On top of a tugger's swivelling, sprung spindle goes one part with four jobs. Datum: swivel axis and spindle top.

- Spindle: 50 mm across, bore 30 mm, leads rising through it and on through the part, where they slip in a nylon snap bushing made for a 25 mm hole in 8 mm plate. Five M5 threads lie on a 40 mm circle at 60 degree steps; the rearmost place has none.
- Limit the drop: land on a fixed 102 mm ring, 10 mm below, with 770 N.
- Be lifted 15 mm by a roller, 53 to 64 mm ahead of the axis, with 1000 N, at any steering angle.
- Stop steering at 90 degrees each way against fixed 20 mm posts, centred 20 mm ahead and 86 mm to each side, with 900 N.
- Turn an encoder's 17-tooth, module 2 pinion, 83 mm from the axis, 125 degrees from the rear toward the right, over the whole range.
- A fixed tray lies 30 mm above.
- 300 a year.

All four jobs lie in one plane, so one laser-cut profile in 8 mm S235 can do them.

An 83 mm centre distance with 17 teeth sets 66 teeth on the full circle. Half a turn uses 33; I cut 39, so the pinion is never at the last tooth. They only turn an encoder, so laser-cut flanks, thinned for backlash, are good enough.

The disc under the teeth has a 63.5 mm radius and bears on at least 9 mm of the roller's 11 mm width at any angle. Even the full 1000 N × 58.5 mm about the axis, on the 102 mm of width left beside the bore, gives only 54 MPa. A lug 20 mm wide reaches 96 mm, past the posts' centres, and bends at 38 MPa.

The 25 mm bore takes the bushing, which keeps the twisting leads off the cut edge, and leaves room for the countersunk M5 heads. Flush heads keep 7 mm to the tray at full lift. With one screw place left out, it fits one way only, so the encoder's zero holds.

The part in build123d (millimetres):

```python
"""Lift flange."""

from math import acos, cos, degrees, pi, radians, sin, tan
from build123d import *

PLATE = 8
CLEARANCE = {3: 3.4, 4: 4.5, 5: 5.5, 6: 6.6, 8: 9}
SINK_D = {4: 8.96, 5: 11.2, 6: 13.44, 8: 17.92}  # ISO 10642 heads
MODULE = 2
SECTOR_TEETH = 66
SECTOR = range(4, 43)
BACKLASH = (0.3, 0.1)
LIFT_FLANGE_BORE = 25
TOP_SCREW_R = 20
LUG_W = 20
LUG_R = 96
UP = (0, 0, 1)


def span(x0, x1, y0, y1):
    """Corners of a rectangle."""
    return [(x0, y0), (x1, y0), (x1, y1), (x0, y1)]


def ring_of(r, count, start=0, x=0, y=0):
    return [(x + r * cos(radians(start + 360 * k / count)), y + r * sin(radians(start + 360 * k / count))) for k in range(count)]


def outline(points, plane=Plane.XY):
    """A closed sketch through points (u, v); a third number rounds that corner."""
    with BuildSketch() as sketch:
        area = sum(a[0] * b[1] - a[1] * b[0] for a, b in zip(points, [*points[1:], points[0]]))
        Polygon(*[p[:2] for p in (points if area > 0 else points[::-1])], align=None)
        for p in points:
            if len(p) > 2:
                fillet(sketch.vertices().sort_by_distance((*p[:2], 0))[0], p[2])
    return plane * sketch.sketch


def rounded(points, r):
    return [(*p, r) for p in points]


def half_section(*points):
    """Half section of a turned piece through points (diameter, z); a third number chamfers that corner."""
    corners, ring = [], [Vector(p[0] / 2, p[1]) for p in points]
    for k, p in enumerate(points):
        ends = [ring[k] + (q - ring[k]).normalized() * p[2] for q in (ring[k - 1], ring[(k + 1) % len(ring)])] if len(p) > 2 else [ring[k]]
        corners += [(q.X, q.Y) for q in ends]
    return outline(corners, Plane.XZ)


def lathed(*section):
    with BuildPart() as part:
        revolve(half_section(*section), Axis.Z)
    return part.part


def bores(points, d, plane=Plane.XY, depth=None):
    """Hole cutters that enter at plane, against its normal; through, or blind with a drill's point."""
    tip = [(0, -depth - d * 0.3), (d, -depth)] if depth else [(0, -30), (d, -30)]
    return cutters(points, plane, *tip, (d, 0), (0, 0))


def countersinks(points, d, plane):
    return cutters(points, plane, (0, -30), (CLEARANCE[d], -30), (CLEARANCE[d], (CLEARANCE[d] - SINK_D[d]) / 2), (SINK_D[d], 0), (0, 0))


def cutters(points, plane, *section):
    tool = lathed(*section)
    return [plane.location * Pos(*p) * tool for p in points]


def cut(*tools):
    add([t for group in tools for t in group], mode=Mode.SUBTRACT)


def level(z):
    return Plane.XY.offset(z)


TOP_SCREWS = ring_of(TOP_SCREW_R, 6)[1:]  # one place is left out, so that the lift flange fits one way only


def spur_gear(teeth, backlash, cut_teeth):
    """The root circle with those of the 20 degree involute teeth that are cut, counted from +x; each flank is one arc."""
    pitch = MODULE * teeth / 2
    base, root, tip = pitch * cos(radians(20)), pitch - 1.25 * MODULE, pitch + MODULE
    involute = lambda r: tan(acos(base / r)) - acos(base / r)
    flank = lambda r, s: Vector(r, 0).rotate(Axis.Z, s * degrees((pi * MODULE / 2 - backlash) / 2 / pitch + involute(pitch) - involute(r)))
    start = max(base, root - 0.5)
    with BuildSketch() as tooth:
        with BuildLine():
            for s in (-1, 1):
                ThreePointArc(flank(start, s), flank(pitch, s), flank(tip, s))
            Line(flank(tip, -1), flank(tip, 1))
            Polyline(flank(start, -1), flank(start, -1) / 2, flank(start, 1) / 2, flank(start, 1))
        make_face()
    with BuildSketch() as gear:
        Circle(root)
        with Locations(*[Rot(0, 0, 360 * k / teeth) for k in cut_teeth]):
            add(tooth.sketch)
    return gear.sketch


with BuildPart() as flange:
    extrude(spur_gear(SECTOR_TEETH, BACKLASH[0], SECTOR), PLATE, dir=UP)
    extrude(outline(rounded(span(0, LUG_R, -LUG_W / 2, LUG_W / 2), 3)), PLATE)
    cut(bores([(0, 0)], LIFT_FLANGE_BORE, level(PLATE)), countersinks(TOP_SCREWS, 5, level(PLATE)))

result = flange.part
```
